Air at up to 8 bar, from either side, must not pass round a fixed plastic divider in a rotary actuator. The divider stands between a hub of 9.7 mm radius and a bore of 16.8 mm radius, and between end walls 18 mm to each side of mid-length, with 2.5 mm corners at the bore. All round its edge it has a groove 2.4 mm wide, whose floor lies 1.7 mm from those walls; at mid-length, on the bore side, the groove's cheeks have a 2 mm gap. Bore and end walls stand still. The hub turns to and fro through 180 degrees in grease, three cycles a second, and the divider lifts from it by about 0.1 mm at each stop. Drag must stay low, since the actuator starts at 2.5 bar. The need is 20,000 a year, for 0 to 60 °C.

Four walls have to be sealed with no gap at the corners, so the seal is one closed loop of TPU, moulded straight into the groove.

A full-width face pressed on the hub would drag too much at 2.5 bar. The loop instead has a ridge 1.2 mm high that narrows from 1.5 mm at its foot to 0.3 mm at the crest. It overlaps the bore and end walls by 0.2 mm. On the hub it overlaps by 0.3 mm, so that 0.2 mm is left when the divider lifts.

The foot fills the groove's 2.4 mm width and is 0.7 mm deep, or 0.8 mm on the hub's side. At the gap in the cheeks it grows a tab to each side, 4.2 mm over both. The tabs key the loop in place, and give the mould a gate away from the sealing ridge.

The part in CadQuery (millimetres):

```python
"""Divider seal. One loop, moulded into the divider's groove, whose narrow ridge presses on hub, end walls and bore."""

import math

import cadquery as cq

BORE_R, HUB_R = 16.8, 9.7
CHAMBER_Z, CORNER_R = 18, 2.5
SQUEEZE = 0.2  # of the ridge on the walls
SEAL_GROOVE_W = 2.4
SEAL_FLOOR = 1.7
RIDGE_W, RIDGE_CREST, RIDGE_H = 1.5, 0.3, 1.2
RIDGE_PROUD = 0.1  # more squeeze on the hub, from which the divider lifts at each stop
TAB_L, TAB_W = 4.2, 2


def paddle(near, far, half_length, corner, x=0):
    """An outline in the divider's middle plane, from near to far along Y, with its far corners rounded."""
    return (
        cq.Workplane("YZ", origin=(x, 0, 0))
        .moveTo(near, -half_length)
        .lineTo(far - corner, -half_length)
        .tangentArcPoint((far, corner - half_length), relative=False)
        .lineTo(far, half_length - corner)
        .tangentArcPoint((far - corner, half_length), relative=False)
        .lineTo(near, half_length)
        .close()
    )


def loop(inset, x=0, proud=0):
    """The divider's outline between hub, end walls and bore, drawn in from all of them. proud: so much less from the hub."""
    return paddle(HUB_R + inset - proud, BORE_R - inset, CHAMBER_Z - inset, CORNER_R - inset, x)


foot = RIDGE_H - SQUEEZE
flank_w = (RIDGE_W - RIDGE_CREST) / 2
flank = loop(-SQUEEZE, x=RIDGE_CREST / 2, proud=RIDGE_PROUD).extrude(
    flank_w, taper=math.degrees(math.atan2(RIDGE_H, flank_w))
)
seal = (
    loop(-SQUEEZE, proud=RIDGE_PROUD)
    .extrude(RIDGE_CREST / 2, both=True)
    .union(flank)
    .union(flank.mirror("YZ"))
    .union(loop(foot, proud=RIDGE_PROUD).extrude(SEAL_GROOVE_W / 2, both=True))
    .cut(loop(SEAL_FLOOR).extrude(SEAL_GROOVE_W, both=True))
)
# Tabs, which key it and keep the gate off the ridge
tabs = cq.Workplane("XY", origin=(0, BORE_R - (SEAL_FLOOR + foot) / 2, 0)).box(TAB_L, SEAL_FLOOR - foot, TAB_W)

result = seal.union(tabs)
```
